Design the water wheel that powers a pool cleaner: two 3.5 mm jets at about 13 m/s strike it 30° apart, each touching a circle of 40 mm radius in its middle plane. It sits on a 13 mm steel shaft and drives it through a 3 mm cross pin, 18 mm long, set 5.5 mm to one side of that plane, with 16 mm spacers bearing on its two ends 9.5 mm from the plane. It turns in a flooded bowl of 49.5 mm radius and 22 mm width, narrowing to 19.7 mm at its foot, at up to about 420 rpm, gives up to 0.14 N m, and meets sand and chlorine; one per cleaner makes 20,000 a year.

The jets strike at 40 mm radius, so that is where the vanes must stand clear. Twelve straight radial vanes, 16 mm wide and 3 mm thick, reach out to 89 mm across from a 63 mm disc. They stand 13 mm beyond the disc, so spent water can leave to both sides. That leaves at least 4 mm to the bowl at the tips and 1.9 mm at each side, enough for fine grit.

One jet pushes with about 1.7 N. At the disc's edge, 8.5 mm further in, that bends a vane with only 0.6 MPa.

I mould it in acetal, which takes up little water. The wheel is alike on both sides of its disc apart from the pin hole, so the mould parts there and each vane has 1° of draft. The hub is 19 mm long to meet the spacers.

With twelve vanes the jets are exactly one vane apart, so their pulses coincide. I accept that at this small torque.

The part in CadQuery (millimetres):

```python
"""Turbine wheel."""

import cadquery as cq

SHAFT_D = 13
TURBINE_D = 89
DISC_D = 63
VANES = 12
VANE_W = 16
VANE_T = 3
TURBINE_HUB_D = 19
TURBINE_HUB_W = 19
PIN_D = 3
PIN_Y = 5.5

bore = SHAFT_D / 2 + 0.08
wheel = (
    cq.Workplane("XZ")
    .polyline([
        (bore, 0),
        (DISC_D / 2, 0),
        (DISC_D / 2 - 0.05, 1.4),
        (TURBINE_HUB_D / 2, 1.4),
        (TURBINE_HUB_D / 2 - 0.15, TURBINE_HUB_W / 2),
        (bore + 0.5, TURBINE_HUB_W / 2),
        (bore + 0.08, TURBINE_HUB_W / 2 - 0.4),
    ])
    .close()
    .revolve(360, (0, 0, 0), (0, 1, 0))
)

root = DISC_D / 2 - 6
vanes = (
    cq.Workplane("XY")
    .polarArray((TURBINE_D / 2 + root) / 2, 180 / VANES, 360, VANES)
    .rect(TURBINE_D / 2 - root, VANE_T)
    .extrude(VANE_W / 2, taper=1)
)
wheel = wheel.union(vanes).mirror("XY", union=True)

pin = (
    cq.Workplane("YZ", origin=(0, 0, -PIN_Y))
    .circle(PIN_D / 2)
    .extrude((TURBINE_HUB_D + 1) / 2, both=True)
)

result = wheel.cut(pin)
```
